The top opening of a small radio-controlled submarine needs a removable cover that carries a clear dome. Measured from the mouth face of the opening, a smooth 94.7 mm bore, tapered in from 95.7 mm over its first 1.2 mm, goes down 5.5 mm, followed by an M92 × 2 internal thread to 24 mm; the rim is 113 mm across outside. The dome is 80 mm across, 80.2 mm at its rim, with a 2 mm wall. A fixed instrument shelf 71 mm in diameter stands 7 to 10 mm above the mouth face, and the cover must lift off over it. Owners open it with bare hands, and it must keep out fresh water at 3 m, however firmly they close it. Weight this high harms stability. Ten are needed a year.

The cover sits at the highest point, so I turn it from PVC, half the density of aluminium, and paint it. A 74 mm bore clears the shelf by 1.5 mm all round.

Owners won't tighten it evenly, so the seal is radial. A neck of 94.5 mm enters the smooth bore with a groove 91.3 mm across and 2.65 mm wide. That leaves 1.7 mm for a 2 mm cord, 15% squeeze at any tightness. The neck is 5.2 mm long against a 5.5 mm bore, so the flange always seats first. Below it come a relief and the M92 × 2 thread, ending 16 mm down.

The flange is 116 mm across, a little proud of the rim for the fingers, with a 3 mm rounded edge. On top, a recess 81.4 mm across and 4 mm deep takes the dome, with 0.6 mm all round for elastic sealant. The top slopes from flange to recess.

CAD program (FreeCAD, mm):

```python
"""Tower cap."""

import math

import FreeCAD as App
import Part
from FreeCAD import Vector

LEAD = 0.5  # lead-in chamfer
CAP_D, CAP_FLANGE, CAP_EDGE_R = 116, 8, 3
CAP_THREAD = 92
CAP_SPIGOT = 16
CAP_NECK_D, CAP_NECK, CAP_RELIEF_D, CAP_RELIEF = 94.5, 5.2, 89, 3.15
CAP_GROOVE_D, CAP_GROOVE, CAP_GROOVE_AT = 91.3, 2.65, 1.2
TOWER_CAP_BORE, TOWER_STEP_D, TOWER_CAP_HEIGHT, TOWER_DOME_SEAT = 74, 103, 14, 10
TOWER_DOME_SOCKET = 81.4


def half(*corners):
    """Half section of a round piece through (diameter, z) corners; (d, z, c) is chamfered, (d, z, r, "R") rounded."""
    points = [Vector(d / 2, 0, z) for d, z, *_ in corners]
    edges, ends = [], []
    for i, (d, z, *edge) in enumerate(corners):
        corner = points[i]
        if not edge:
            ends.append((corner, corner))
            continue
        back = (points[i - 1] - corner).normalize()
        ahead = (points[(i + 1) % len(points)] - corner).normalize()
        size = edge[0]
        if edge[1:]:
            angle = back.getAngle(ahead) / 2
            setback = size / math.tan(angle)
            start, end = corner + back * setback, corner + ahead * setback
            middle = corner + (back + ahead).normalize() * (size / math.sin(angle) - size)
            edges.append(Part.Arc(start, middle, end).toShape())
        else:
            start, end = corner + back * size, corner + ahead * size
            edges.append(Part.LineSegment(start, end).toShape())
        ends.append((start, end))
    for i, (start, _) in enumerate(ends):
        edges.append(Part.LineSegment(ends[i - 1][1], start).toShape())
    return Part.Face(Part.Wire(Part.sortEdges(edges)[0]))


def cap_spigot():
    """The threaded spigot and the grooved neck, from the tip up to the flange's seat at z = 0."""
    relief, groove = -CAP_NECK - CAP_RELIEF, -CAP_GROOVE_AT - CAP_GROOVE
    return [(CAP_THREAD, -CAP_SPIGOT, 1.3), (CAP_THREAD, relief), (CAP_RELIEF_D, relief), (CAP_RELIEF_D, -CAP_NECK), (CAP_NECK_D, -CAP_NECK, 0.3), (CAP_NECK_D, groove),
            (CAP_GROOVE_D, groove), (CAP_GROOVE_D, -CAP_GROOVE_AT), (CAP_NECK_D, -CAP_GROOVE_AT), (CAP_NECK_D, 0), (CAP_D, 0, 1)]


section = half((TOWER_CAP_BORE, -CAP_SPIGOT, LEAD), *cap_spigot(), (CAP_D, CAP_FLANGE - 1, CAP_EDGE_R, "R"), (TOWER_STEP_D + 2, CAP_FLANGE), (TOWER_STEP_D - 2, CAP_FLANGE + 2),
               (TOWER_DOME_SOCKET + 4, TOWER_CAP_HEIGHT), (TOWER_DOME_SOCKET, TOWER_CAP_HEIGHT, LEAD), (TOWER_DOME_SOCKET, TOWER_DOME_SEAT), (TOWER_CAP_BORE, TOWER_DOME_SEAT))
cap = section.revolve(Vector(0, 0, 0), Vector(0, 0, 1), 360)

result = cap
Part.show(result)
```
